Design the cover for the left flank of a tracked machine's engine housing. It hides a fuel tank and the cooling air inlets, and must let air in.

Coordinates: x forward, y from the centreline, z from the floor.
- Housing wall at y 275; a rail stands out to y 283 from z 1140 up.
- Tank: x -775 to -25, z 880 to 1076, out to y 378.
- Air inlets: 40 slots of 88 x 10 in the wall, within x -740 to -452, z 575 to 841.
- Four M8 threads with seats at y 398, at (x, z) -690, 1038; -203, 1033; -70, 834; -845, 560.
- Filler neck, 44 mm: starts at x -400, y 320, z 1076, leans 37 degrees outward, 84 mm long. Its cap must stay reachable.

The housing leans up to 20 degrees about a lengthwise axis at z 720. The track's inner top corner is then near: y 437, z 735 at x -230. Expect branches, rain and washing. 60 a year.

At 60 a year this is a folded sheet: 2 mm DC01, laser-cut, bent and painted orange. The outer face lies at y 400, flat on the four seats.

Above it a shoulder is bent to lean like the filler neck, so the neck comes through almost square, in a 52 mm hole, and the cap sits outside. Most of the air comes in from below, where the face stands 123 mm off the wall; that gap must stay open. Twelve 5 mm slots in the shoulder add about 37 cm2, a tenth of the inlets' 343 cm2; the row skips the place of the neck. A top lip ends at y 284, 1 mm from the rail.

The front end is bent 51 degrees, so branches slide along it. The rear end is bent square. Both end flanges stop just under the shoulder, which leaves open corners that need no welding.

The lower edge arches up over the track. At 20 degrees of lean the face still passes the track's corner by about 5 mm. That is tight, and has to be checked on the first machine.

The model, in CadQuery:

```python
"""Left cover."""

import math
import cadquery as cq

CLEAR = {4: 4.5, 5: 5.5, 6: 6.6, 8: 9, 10: 11, 12: 13.5, 14: 15.5, 16: 17.5}  # ISO 273, medium
BEND_R = {2: 2, 3: 3, 4: 4, 5: 5, 6: 8, 8: 15, 10: 30, 12: 15}  # inside radius for each thickness
COVER_T, COVER_Y, COVER_EDGE_Y, COVER_TOP = 2, 400, 284, 1168
COVER_FOLD, COVER_SHOULDER, COVER_NOSE = ((-885, 1135), (75, 1092)), 37, 51  # fold from, to; angles
COVER_FACE = [(75, 757), (-225, 888, 150), (-420, 770, 200), (-530, 570, 100), (-726, 471, 20), (-885, 498)]
COVER_TANK_BOLTS, COVER_POST_BOLTS = [(-690, 1038), (-203, 1033)], [(-70, 834), (-845, 560)]
COVER_SLOT_XS = [64 - 77 * k for k in range(13) if k != 6]
FUEL_X = -400
FUEL_Z = 978
FUEL_SIZE = (750, 196, 100)
NECK_D = 44
NECK_L = 84
NECK_Y = 320
X, Z = cq.Vector(1, 0, 0), cq.Vector(0, 0, 1)


def polar(r, degrees, about=(0, 0)):
    return about[0] + r * math.cos(math.radians(degrees)), about[1] + r * math.sin(math.radians(degrees))


def heading(a, b):
    return math.degrees(math.atan2(b[1] - a[1], b[0] - a[0]))


def along(a, b, distance):
    """The point so far from a toward b."""
    return polar(distance, heading(a, b), a)


def outline(plane, corners):
    """Lines from corner to corner, with an arc at each corner that has a radius. The first corner is sharp."""
    sketch = cq.Workplane(plane).moveTo(*corners[0])
    for k, corner in enumerate(corners[1:], 1):
        if len(corner) < 3:
            sketch = sketch.lineTo(*corner)
            continue
        back, ahead, radius = corners[k - 1], corners[(k + 1) % len(corners)], corner[2]
        point = cq.Vector(*corner[:2])
        half = (cq.Vector(*back[:2]) - point).getAngle(cq.Vector(*ahead[:2]) - point) / 2
        reach = radius / math.tan(half)
        start, end = along(corner, back, reach), along(corner, ahead, reach)
        chord_middle = ((start[0] + end[0]) / 2, (start[1] + end[1]) / 2)
        middle = along(corner, chord_middle, radius / math.sin(half) - radius)
        sketch = sketch.lineTo(*start).threePointArc(middle, end)
    return sketch.close()


def bend(face, a, b, angle, t):
    """Folds a sheet away from face's normal along a to b, with the panel on the right. Gives the fold and the flange's outer face: x along the bend, y away from it."""
    a, b, down = face.toWorldCoords(a), face.toWorldCoords(b), face.zDir * -1
    hinge, axis = a + down * (BEND_R[t] + t), (a - b).normalized()
    section = cq.Face.makeFromWires(cq.Wire.makePolygon([a, b, b + down * t, a + down * t], close=True))
    fold = cq.Solid.revolve(section, angle, hinge, hinge + axis)
    turn = math.radians(angle)
    normal = face.zDir * math.cos(turn) + axis.cross(face.zDir) * math.sin(turn)
    return fold, cq.Plane(hinge + normal * (BEND_R[t] + t), b - a, normal)


def on(plane, point):
    local = plane.toLocalCoords(cq.Vector(point))
    return local.x, local.y


def make_right_cover():
    face, t = cq.Plane.named("XZ", origin=(0, -COVER_Y, 0)), COVER_T
    (rear, front), reach = COVER_FOLD, BEND_R[COVER_T] + COVER_T
    lean, nose = math.radians(COVER_SHOULDER), math.radians(COVER_NOSE)
    fold_start, fold_end = along(rear, front, reach + 2), along(front, rear, 6)
    part = (
        outline(face, [rear, front, *COVER_FACE])
        .pushPoints([*COVER_TANK_BOLTS, *COVER_POST_BOLTS])
        .circle(CLEAR[8] / 2)
        .extrude(-t)
    )

    fold, shoulder = bend(face, fold_start, fold_end, 90 - COVER_SHOULDER, t)
    part = part.union(cq.Workplane(obj=fold))
    start = shoulder.origin

    def on_shoulder(x, y=None, z=None):
        """The point of the shoulder at x and a given y or z."""
        n = shoulder.zDir
        rest = n.dot(start) - n.x * x
        if y is None:
            return cq.Vector(x, (rest - n.z * z) / n.y, z)
        return cq.Vector(x, y, (rest - n.y * y) / n.z)

    def nose_x(y):
        return front[0] + (y + COVER_Y) / math.tan(nose)

    crest_z = COVER_TOP - 1.2
    crest_rear = on_shoulder(rear[0] - 2, z=crest_z)
    crest_front = on_shoulder(nose_x(on_shoulder(front[0] + 80, z=crest_z).y), z=crest_z)
    fold_l = math.dist(fold_start, fold_end)
    neck = cq.Vector(FUEL_X, -NECK_Y, FUEL_Z + FUEL_SIZE[1] / 2)
    neck_end = neck + cq.Vector(0, -math.sin(lean), math.cos(lean)) * (NECK_L - 8)
    panel = outline(
        shoulder,
        [
            (0, 0),
            (fold_l, 0),
            (fold_l + 4, 4),
            on(shoulder, crest_front),
            on(shoulder, crest_rear),
            (-reach - 4, 5),
            (0, 5),
        ],
    )
    for x in COVER_SLOT_XS:
        a = on(shoulder, on_shoulder(x - 14, 12 - COVER_Y))
        b = on(shoulder, on_shoulder(x, z=COVER_TOP - 10))
        length = math.dist(a, b)
        panel = panel.pushPoints([along(a, b, length / 2)]).slot2D(length + 5, 5, heading(a, b))
    panel = panel.pushPoints([on(shoulder, neck_end)]).circle((NECK_D + 8) / 2)
    part = part.union(panel.extrude(-t))

    fold, top = bend(
        shoulder,
        on(shoulder, crest_rear),
        on(shoulder, crest_front),
        math.degrees(math.acos(shoulder.zDir.z)),
        t,
    )
    panel = outline(
        top,
        [
            (0, 0),
            ((crest_front - crest_rear).Length, 0),
            on(top, (nose_x(-COVER_EDGE_Y), -COVER_EDGE_Y, COVER_TOP)),
            on(top, (rear[0] - 2, -COVER_EDGE_Y, COVER_TOP)),
        ],
    )
    part = part.union(cq.Workplane(obj=fold)).union(panel.extrude(-t))

    under = Z * (t / math.cos(lean) + 2)  # the end flanges stop this far under the shoulder
    fold, cheek = bend(face, (front[0], front[1] - 4), COVER_FACE[0], COVER_NOSE, t)
    edge = cq.Vector(nose_x(-COVER_EDGE_Y) + 1, -COVER_EDGE_Y, 0)
    low, high = COVER_FACE[0][1], front[1] - 4
    panel = outline(
        cheek,
        [
            (0, 0),
            (high - low, 0),
            (*on(cheek, edge + Z * (low + 25)), 12),
            on(cheek, edge + Z * (COVER_TOP - 4)),
            on(cheek, crest_front + X - under),
        ],
    )
    part = part.union(cq.Workplane(obj=fold)).union(panel.extrude(-t))

    fold, tail = bend(face, COVER_FACE[-1], (rear[0], rear[1] - 4), 90, t)
    low, high = COVER_FACE[-1][1], rear[1] - 4
    panel = outline(
        tail,
        [
            (0, 0),
            (high - low, 0),
            on(tail, crest_rear - under),
            on(tail, (rear[0], -COVER_EDGE_Y, COVER_TOP - 4)),
            (*on(tail, (rear[0], -COVER_EDGE_Y, low)), 12),
        ],
    )
    return part.union(cq.Workplane(obj=fold)).union(panel.extrude(-t))


result = make_right_cover().mirror("XZ")
```
